A cradle tilts from level through 120°, and this part on the end of its pivot pin must work two limit switches, one at each end. The pin's end face stands 4 mm outside a wall and has three M8 threads evenly spaced on a 19 mm radius, one of them straight above the axis at level. Seen from the cradle's side of the wall, from where it tilts counter-clockwise, the switches point at the pivot from 22° (level) and 58° (full tilt) below the right-hand horizontal. Their rollers, 6 mm wide and centred 7 mm beyond the pin's face, rest at a radius of 105.5 mm and can be pushed out 7 mm. A first contact stops the motor; a second opens 2 mm of stroke later and must do so before a hard stop 4° past the end. Both trip points need adjusting at assembly. 60 a year, among dust.

Two switches and one pivot need only one disc. Its rim is low, 104 mm, over 152° and high, 110 mm, over the rest. Within the working range both rollers stand 1.5 mm clear of the low part; at each end one of them meets a ramp.

The ramp rises 6 mm in 6°. At 1 mm per degree the second contact opens about 2° after the first, inside the 4° before the hard stop, and the high rim pushes a roller out by 4.5 mm of its 7.

The three screw holes are 11 mm for M8, under washers 24 mm wide, as a screw's 13 mm head alone would not cover a shifted hole. Turning the disc moves one trip earlier and the other later; shifting it toward the middle of its low rim brings both earlier, though only by about 1°. Together they set both ends.

Laser-cut S235, 12 mm thick, leaves the roller about 2 mm of rim on one side and 4 mm on the other, more than the pin floats. Forces are small, so blackening is enough.

The part in OpenSCAD (millimetres):

```openscad
// Limit cam, drawn at level about the pivot's axis and seen from the pin: the face z = 12 lies on the pin, z = 0 faces outward.

$fn = 360;
eps = 0.01;

TILT_RANGE = 120;
PIN_END_SCREWS = circle_of(19, 3, 90);
CAM_T = 12;
CAM_LOW = 104;
CAM_HIGH = 110;
CAM_RAMP = 6;
CAM_HOLE = 11;
SWITCH_ANGLES = [-22, -58];

CAM_DIP = [SWITCH_ANGLES[1] - TILT_RANGE, SWITCH_ANGLES[0]];  // where the rollers stand on the cam at full tilt and at level; the low arc ends 2 degrees short of each, so that the ramps press them there

start = CAM_DIP[0] + 2;
end = CAM_DIP[1] - 2;

function polar(r, angle) = [r * cos(angle), r * sin(angle)];

function circle_of(r, count, start = 0) =
    [for (k = [0 : count - 1]) polar(r, start + 360 * k / count)];

function arc(r, from, to) =
    let (steps = ceil((to - from) * $fn / 360))
    [for (k = [0 : steps]) polar(r, from + (to - from) * k / steps)];

module bores(places, d, z0, z1) {
    for (p = places)
        translate([p[0], p[1], z0 - eps])
            cylinder(d = d, h = z1 - z0 + 2 * eps);
}

module cam() {
    difference() {
        linear_extrude(height = CAM_T)
            polygon(concat(
                arc(CAM_LOW, start, end),
                arc(CAM_HIGH, end + CAM_RAMP, start + 360 - CAM_RAMP)
            ));
        bores(PIN_END_SCREWS, CAM_HOLE, 0, CAM_T);
    }
}

cam();
```
